One slide works all three fingers of a gripper. Stations run rearward from the collar's face, angles from the top finger; sizes hold at mid grip, from which it travels 4 mm forward and 8.5 mm back.

- Fingers at 0, 120 and 240° pivot at station 5.5, radius 15.8. Each tail, 8.8 mm wide, has a 7 × 3 mm roller on a 3 × 12 mm pin at station 26.5, radius 17.3. Swing them 6° in and 14° out, driven both ways.
- Bumpers meet it at stations 15.2 and 33.
- A nut, 10 mm with 8.4 mm flats, pushes through a spring, 14.4 × 15.3 mm, and draws back by a snap ring that bears on the front face.
- It passes 4 mm rods (radius 14; 44, 164, 284°), 6 mm posts (radius 19; 60, 180, 300°) and a 3 mm probe (radius 13.3, 70°), and carries a 6 × 3 mm magnet (radius 13.3, 200°).

Room throughout its travel: radius 18.4 to station 16, 21.6 to 21.7, 22.6 to 24, then 23.3. To station 24 each post is a lobe 6.6 mm wide, which reaches in to radius 15.7 and joins the wall with corners rounded by up to 2.6 mm. Thrust 90 N; one roller may take 180 N. Wet; 500 yearly.

Small steel rollers run on this part in the wet, so I take 7075-T6 for its strength. Left bare, wet, and touching stainless steel rods and a bronze nut, this alloy pits, so I have the part hard anodised, 25 µm thick. That narrows each hole and slot by about 0.025 mm, which the fits allow. Its wear is to be tested. The body is turned; the tracks are milled straight through, which a cutter can do from either end.

The tracks slope at 30°, which turns 12.5 mm of travel into the 20° of swing. Each is flat and 9.4 mm wide, and it guides the tail as well. Above it a T-slot 13 mm wide takes the roller's pin. The pin has 0.4 mm below it, so in closing only the roller bears, and 0.1 mm above it, so in opening the slot draws the finger back with little play.

The spring sits in a 14.7 mm pocket behind a 2 mm front wall. A hole with two flats in that wall keeps the nut from turning. Three 4.1 mm holes run on the rods, and 12 mm scallops clear the posts. Tapered in front and 45.6 mm across at its widest, the slide stays about 0.3 mm inside its room at the closest.

The part in FreeCAD (millimetres):

```python
"""Cone. Sizes are before hard anodising, 0.025 mm thick."""

import math
import FreeCAD as App
import Part
from FreeCAD import Vector

FINGERS = (0, 120, 240)
POSTS = (60, 180, 300)  # midway between the fingers
LEAD_IN = 0.3
SLIP = 0.025
ROLLER_X = 26.5
ROLLER_R = 17.3
ROLLER_D = 7
ROLLER_BORE = 3
SENSOR_R = 13.3
HOME_ANGLE = 200
HOME_MAGNET_D = 6
HOME_MAGNET_T = 3
PROBE_ANGLE = 70
PROBE_CLEAR = 3.6
RAMP, TRACK_W, TEE_W, TEE_UNDER, TEE_OVER = 30, 9.4, 13, 0.4, 0.1  # each roller runs on a flat track, its pin in a T-slot with this play
CONE_Z, CONE_WALL_END, CONE_STEP_Z, CONE_END, CONE_R, CONE_STEP_R, CONE_POCKET = 15.2, 17.2, 30.5, 33, 22.8, 20.5, 7.35
CONE_FLANK, SCALLOP_R, SCALLOP_D = [(16.8, CONE_Z), (18.1, 20.3), (21.3, 26), (CONE_R, 29.4)], 21.4, 12  # the scallops clear the posts
NUT_R = 5
NUT_FLATS = 8.4
RODS = (44, 164, 284)
RODS_R = 14
RODS_D = 4


def polar(r, angle):
    return r * math.cos(math.radians(angle)), r * math.sin(math.radians(angle))


TEE_FLOOR, TEE_H = (ROLLER_D - ROLLER_BORE) / 2 - TEE_UNDER, TEE_UNDER + ROLLER_BORE + TEE_OVER
CONE_OUTSIDE = [(NUT_FLATS / 2 - 0.2, CONE_Z), *CONE_FLANK, (CONE_R, CONE_STEP_Z), (CONE_STEP_R, CONE_STEP_Z), (CONE_STEP_R, CONE_END)]
CONE_INSIDE = [(CONE_POCKET + LEAD_IN, CONE_END), (CONE_POCKET, CONE_END - LEAD_IN), (CONE_POCKET, CONE_WALL_END), (NUT_FLATS / 2 - 0.2, CONE_WALL_END)]
NUT_PLAY, RODS_PLAY = 0.05, 0.05


def double_d(height, play=0):
    flats = NUT_FLATS + 2 * play
    shape = Part.makeCylinder(NUT_R + play, height).common(
        Part.makeBox(3 * NUT_R, flats, height, Vector(-1.5 * NUT_R, -flats / 2, 0)))
    corners = [e for e in shape.Edges
               if abs(e.CenterOfMass.z - height / 2) < 0.01 and abs(e.CenterOfMass.y) > 1]
    return shape.makeFillet(1.1 + play, corners)


def track_box(width, floor, height):
    """A box along the ramp of the finger at 0 degrees, its floor measured from the track."""
    box = Part.makeBox(4 * CONE_R, width, height, Vector(-2 * CONE_R, -width / 2, floor - ROLLER_D / 2))
    box.rotate(Vector(0, 0, 0), Vector(0, 1, 0), 90 + RAMP)
    box.translate(Vector(ROLLER_R, 0, ROLLER_X))
    return box


points = [Vector(r, 0, z) for r, z in CONE_OUTSIDE + CONE_INSIDE]
section = Part.Face(Part.makePolygon(points + points[:1]))
cone = section.revolve(Vector(0, 0, 0), Vector(0, 0, 1), 360)

cuts = [double_d(CONE_END, NUT_PLAY)]
for angle in FINGERS:  # tracks and T-slots, open at both ends
    for box in (track_box(TRACK_W, 0, CONE_R), track_box(TEE_W, TEE_FLOOR, TEE_H)):
        box.rotate(Vector(0, 0, 0), Vector(0, 0, 1), angle)
        cuts.append(box)
for r, angles, d in ((SCALLOP_R, POSTS, SCALLOP_D), (RODS_R, RODS, RODS_D + 2 * RODS_PLAY), (SENSOR_R, [PROBE_ANGLE], PROBE_CLEAR)):
    for angle in angles:
        cuts.append(Part.makeCylinder(d / 2, CONE_END - CONE_Z, Vector(*polar(r, angle), CONE_Z)))
cuts.append(Part.makeCylinder(HOME_MAGNET_D / 2 + SLIP, HOME_MAGNET_T,
                              Vector(*polar(SENSOR_R, HOME_ANGLE), CONE_END - HOME_MAGNET_T)))

for tool in cuts:
    cone = cone.cut(tool)

result = cone.removeSplitter()
Part.show(result)
```
